Job: raise and lower a boring machine's table by hand, 89 mm in all, and keep it where it was set.

The screw turns in an iron block on the table's slide and works in a fixed bronze nut above it, M12 x 1.75. From the block's lower face, upward:

- block 0 to 24, bore 12, resting on the screw
- locking collar above the block, bore 12, 10 high, with 0.05 play
- nut, 24 high; its lower face stands at 34 with the table fully up and at 123 with it fully down
- a hand knob, 57 in diameter, bore 12, 27 long, fills -75 to -48; an M5 set screw holds it, 5 from its upper end

The bottom stop is an M6 screw with an 18 mm washer on the upper end. A clamped board loads the table, and so this screw, with 2.5 kN downward; turning is done with 570 N at most. Dusty room, monthly oil. Annual need: 300.

The block pushes down below the nut, so the screw is in tension and can't buckle. An M12 thread has 84 mm² of section: 2,500 / 84 = 30 MPa. C45 bright bar, turned and threaded against the tailstock and left oiled, is ample.

Below the block the shank keeps 19.05 mm. Its shoulder offers 172 mm² to the iron, or 15 MPa, and needs no separate ring. Block, collar and knob run on 11.95 mm.

The thread begins at the collar's top and ends 147 mm above the block's lower face. The collar meets the nut at the top of the travel, and the washer on the M6-tapped end meets it at the bottom.

The thread climbs at about 3°, well under the friction angle, so the table stays put. Turning against 570 N takes about 1.3 N·m, or 45 N at the knob's rim. A flat under the knob's set screw keeps burrs off the seat.

The part in CadQuery (millimetres):

```python
"""Height screw. z = 0 is its lower end, 75 below the block's lower face."""

import cadquery as cq

PITCH = {4: 0.7, 5: 0.8, 6: 1, 8: 1.25, 10: 1.5, 12: 1.75, 14: 2}
PLAY = 0.05
CHAMFER = 1
DRILL_POINT, TAP_LEAD = 0.3, 2  # diameters that a drill's point is long; pitches drilled under a tap
SLIDE_H = 210
BLOCK_H = 24
LIFT_D = 12
LIFT_COLLAR_L = 10
THRUST_H = 57
LIFT_SHANK_D = 19.05
LIFT_FLAT = 5
LIFT_TAP = 13
KNOB_L = 17
KNOB_HUB_L = 10
KNOB_Z = 577
TABLE_DOWN, TABLE_UP = 57, 32
TABLE_Z = 844
TABLE_PAD_T = 27
SLIDE_Z = TABLE_Z - TABLE_PAD_T - SLIDE_H
THRUST_Z = SLIDE_Z + THRUST_H
LIFT_COLLAR_Z = THRUST_Z + BLOCK_H / 2 + PLAY
LIFT_NUT_Z = THRUST_Z + BLOCK_H + LIFT_COLLAR_L + TABLE_UP + PLAY
LIFT_TOP = LIFT_NUT_Z + BLOCK_H / 2 + TABLE_DOWN
LIFT_L, LIFT_SHOULDER, LIFT_THREAD_FROM = LIFT_TOP - KNOB_Z, THRUST_Z - BLOCK_H / 2 - KNOB_Z, LIFT_COLLAR_Z + LIFT_COLLAR_L - KNOB_Z


def core_d(d, pitch=None):
    return round(d - (pitch or PITCH[d]) + 0.01, 1)


def turn(profile):
    """Revolves corners (radius, z) about z."""
    return cq.Workplane("XZ").polyline(profile).close().revolve(360, (0, 0, 0), (0, 1, 0))


def tap(z, d, depth):
    """A blind thread down from z, with the drilled hole under it."""
    core_r = core_d(d) / 2
    drilled = z - depth - TAP_LEAD * PITCH[d]
    return turn([
        (0, z),
        (d / 2, z),
        (d / 2, z - depth),
        (core_r, z - depth),
        (core_r, drilled),
        (0, drilled - DRILL_POINT * 2 * core_r),
    ])


def shaft(start, *steps, bevel):
    """Steps (diameter, end) along z, with both ends chamfered."""
    starts = [start, *[end for _, end in steps]]
    profile = [(d / 2, z) for (d, end), begin in zip(steps, starts) for z in (begin, end)]
    (r0, z0), (r1, z1) = profile[0], profile[-1]
    return turn([(0, z0), (r0 - bevel, z0), (r0, z0 + bevel), *profile[1:-1], (r1, z1 - bevel), (r1 - bevel, z1), (0, z1)])


screw = shaft(
    0,
    (LIFT_D - PLAY, KNOB_L + KNOB_HUB_L),
    (LIFT_SHANK_D, LIFT_SHOULDER),
    (LIFT_D - PLAY, LIFT_THREAD_FROM),
    (LIFT_D, LIFT_L),
    bevel=CHAMFER,
)
flat = (
    cq.Workplane("XY", origin=(LIFT_FLAT, 0, KNOB_L + 1))
    .box(LIFT_D - LIFT_FLAT, LIFT_D, KNOB_HUB_L - 2, centered=(False, True, False))
)

result = screw.cut(flat).cut(tap(LIFT_L, 6, LIFT_TAP))
```
